Design the middle compound gear of a toy tank's three-stage reducer. It takes its drive from a 10-tooth pinion and passes it to a 30-tooth wheel. z runs from the face of the boss that its pin stands in.

- Pin: fixed steel, 2 mm. The boss is 4.2 mm across; a lid closes the space at z = 6.8.
- Driving pinion: nylon, module 0.5, 20°, profile shift +0.4, axis 9.5 mm away, teeth from z = 0.05 to 3.15. Ratio 2.8.
- Driven wheel: nylon, module 0.5, shift −0.4, axis 10 mm away, teeth from z = 3.65 to 6.35. Ratio 3. Its hub, 5 mm across, fills z = 0.65 to 3.65.
- About 1,500 rpm unloaded; 24.5 mN m when the motor stalls.
- Greased, closed chamber.
- 200,000 a year.

The ratios fix 28 teeth on the wheel and 10 on the pinion. Both mating gears are nylon, so I choose acetal, which runs well against it. One injection moulding keeps wheel and pinion concentric.

The pinion's teeth are the weak point: 24.5 mN m at 2.5 mm radius is 9.8 N. Over the 2.7 mm that meshes, with a form factor of 0.3, that makes 9.8 / (2.7 × 0.5 × 0.3) = 24 MPa, which acetal stands in a stall. A profile shift of +0.4 thickens their roots, and about 1 mm of wall remains between root and bore.

The wheel is shifted by −0.4 to match its pinion. At 14.6 mm across it passes the driven wheel's hub with about 0.2 mm to spare. The wheel is 2.5 mm wide. A short hub below it and another beyond the pinion set the length to 6.5 mm, which leaves 0.3 mm of end play. The bore is 2.12 mm for free running.

The part in CadQuery (millimetres):

```python
"""Second gear. The face of the pin's boss, the brief's z = 0, lies at z = 2.75 here; the hub begins at 2.9, midway in its end play."""

import math
import cadquery as cq

DRAFT = 0.7  # degrees, on ribs, bosses and cores
LEAD_IN = 0.3  # chamfer of pegs, spigots and bores
MODULE, SHIFT, BACKLASH = 0.5, 0.4, 0.08
STAGES = [(8, 24), (10, 28), (10, 30)]
CENTRES = [MODULE * (pinion + wheel) / 2 for pinion, wheel in STAGES]
MOTOR_AT, FIRST_BEARING = (8.4, 5), 132
FIRST_AT = (MOTOR_AT[0] + CENTRES[0] * math.cos(math.radians(FIRST_BEARING)), MOTOR_AT[1] + CENTRES[0] * math.sin(math.radians(FIRST_BEARING)))
FIRST_R = math.hypot(*FIRST_AT)
SECOND_BEARING = math.atan2(FIRST_AT[1], FIRST_AT[0]) + math.acos((FIRST_R**2 + CENTRES[2] ** 2 - CENTRES[1] ** 2) / (2 * FIRST_R * CENTRES[2]))
SECOND_AT = (CENTRES[2] * math.cos(SECOND_BEARING), CENTRES[2] * math.sin(SECOND_BEARING))
GEAR_L = 9.4
GEAR_HUB_D = 3.9
GEAR_BORE = 2.12
HUB_FOOTS = [1.7, 2.9]  # where the two gears' hubs begin, on the pins' bosses
LAYERS = [(0.4, 2.8), (3.3, 5.8), (6.4, 9.1)]  # where the three wheels lie along the hubs


def slope(length, draft=DRAFT):
    return abs(length) * math.tan(math.radians(draft))


def turned(profile):
    """A body of revolution about z from its (radius, height) outline."""
    return cq.Workplane("XZ").polyline(profile).close().revolve(360, (0, 0, 0), (0, 1, 0))


def polar(r, degrees):
    return r * math.cos(math.radians(degrees)), r * math.sin(math.radians(degrees))


def tip_radius(teeth):
    return MODULE * (teeth / 2 + (0.8 + SHIFT if teeth < 17 else 1 - SHIFT))


def gear(teeth, start, end, phase=0):
    """Involute teeth of 20 degrees; pinions are shifted outward and their wheels inward by as much."""
    shift, angle = SHIFT if teeth < 17 else -SHIFT, math.radians(20)
    pitch = MODULE * teeth / 2
    base, root, tip = pitch * math.cos(angle), pitch + MODULE * (shift - 1.2), tip_radius(teeth)

    def half(r):
        at = math.acos(min(base / r, 1))
        thick = MODULE * (math.pi / 2 + 2 * shift * math.tan(angle)) - BACKLASH / 2
        return math.degrees(thick / 2 / pitch + math.tan(angle) - angle - math.tan(at) + at)

    foot, step = max(base, root + 0.05), 360 / teeth
    outline = cq.Workplane("XY", origin=(0, 0, start)).moveTo(*polar(root, phase - half(root)))
    for a in (phase + k * step for k in range(teeth)):
        rise, fall = ([polar(r, a + s * half(r)) for r in (root, foot, (foot + tip) / 2, tip)] for s in (-1, 1))
        outline = (
            outline.lineTo(*rise[1])
            .threePointArc(rise[2], rise[3])
            .lineTo(*fall[3])
            .threePointArc(fall[2], fall[1])
            .lineTo(*fall[0])
        )
        if a < phase + (teeth - 1.5) * step:
            outline = outline.lineTo(*polar(root, a + step - half(root)))
    return outline.close().extrude(end - start)


def mesh_phases(stage):
    """Turns of a stage's pinion and wheel that put a tooth into a gap on their line of centres."""
    (x0, y0), (x1, y1) = [MOTOR_AT, FIRST_AT, SECOND_AT, (0, 0)][stage : stage + 2]
    line = math.degrees(math.atan2(y1 - y0, x1 - x0))
    return line, line + 180 + 180 / STAGES[stage][1]


stage = 1

(start, end), (_, pinion_end) = LAYERS[stage : stage + 2]
foot = HUB_FOOTS[stage]
hub_r, bore_r = GEAR_HUB_D / 2, GEAR_BORE / 2

# the hub narrows from the wheel's upper face towards both ends
hub = turned([
    (0, foot),
    (hub_r, foot),
    (hub_r + slope(end - foot), end),
    (hub_r + slope(GEAR_L - end), end),
    (hub_r, GEAR_L),
    (0, GEAR_L),
])
bore = turned([
    (0, foot - 0.05),
    (bore_r + LEAD_IN + 0.05, foot - 0.05),
    (bore_r, foot + LEAD_IN),
    (bore_r, GEAR_L + 1),
    (0, GEAR_L + 1),
])

result = (
    gear(STAGES[stage][1], start, end, mesh_phases(stage)[1])
    .union(gear(STAGES[stage + 1][0], end, pinion_end + 0.1, mesh_phases(stage + 1)[0]))
    .union(hub)
    .cut(bore)
)
```
